A towing robot pulls its cart by a rod end on a vertical drop pin. The pin passes through two steel plates whose facing sides are 40 mm apart. This part lines the lower plate's hole and carries the rod end at mid-height.

Datum: the lower plate's top face, on the pin's axis. The plate is 9.53 mm thick with a 20 mm reamed hole. The pin is 15.9 mm across and is pulled out by hand daily. The rod end's ball is 28.6 mm across and 21 mm wide, with flat ends, and must sit midway between the plates. Its eye is 42 mm across and 15 mm thick, and tilts 15° every way.

The pull reaches 720 N, half of it at this plate; the weight resting on the part is under 50 N. It works indoors with little care. Three a year.

Half of what the 21 mm ball leaves free in 40 mm is 9.5 mm, so the part stands 9.5 mm above the plate. Steel pin and steel ball both rub on it, so I turn it from phosphor bronze.

The tilting eye sets the shape. At 15° its lower face dips past the ball's end, and a straight 26 mm collar of this height would foul it. So the collar is 26 mm wide for only 2 mm, then tapers to 19 mm under the ball. The ring left there carries 50 N at about 1 MPa.

The shank is 9 mm long, so it doesn't stand out below the plate. It is 0.06 mm over the hole's size for a press fit, with a 1 mm lead-in. The bore is reamed to 16.1 mm, 0.2 mm over the pin, so the pin drops in easily. 360 N on 16 × 9 mm is 2.5 MPa.

The part in CadQuery (millimetres):

```python
"""Jaw bush. z = 0 is the face under its flange, a cone that the rod end tilts over."""

import cadquery as cq

RAIL_H = 40
PIN_D = 16
BUSH_D = 20
BUSH_FLANGE_D = 26
BUSH_PLAY = 0.1
BUSH_PRESS = 0.06
BALL_W = 21
JAW_BUSH_L, JAW_BUSH_H = 9, (RAIL_H - BALL_W) / 2  # the ball lies on this bush, with as much room again above it
JAW_BUSH_CONE = [(BUSH_FLANGE_D / 2, 2), (9.5, JAW_BUSH_H)]

bore, r = (PIN_D + BUSH_PLAY) / 2, (BUSH_D + BUSH_PRESS) / 2

result = (
    cq.Workplane("XZ")
    .polyline([
        (bore, -JAW_BUSH_L),
        (BUSH_D / 2 - 0.5, -JAW_BUSH_L),
        (r, 1 - JAW_BUSH_L),
        (r, 0),
        (BUSH_FLANGE_D / 2, 0),
        *JAW_BUSH_CONE,
        (bore + 0.5, JAW_BUSH_H),
        (bore, JAW_BUSH_H - 0.5),
    ])
    .close()
    .revolve(360, (0, 0, 0), (0, 1, 0))
)
```
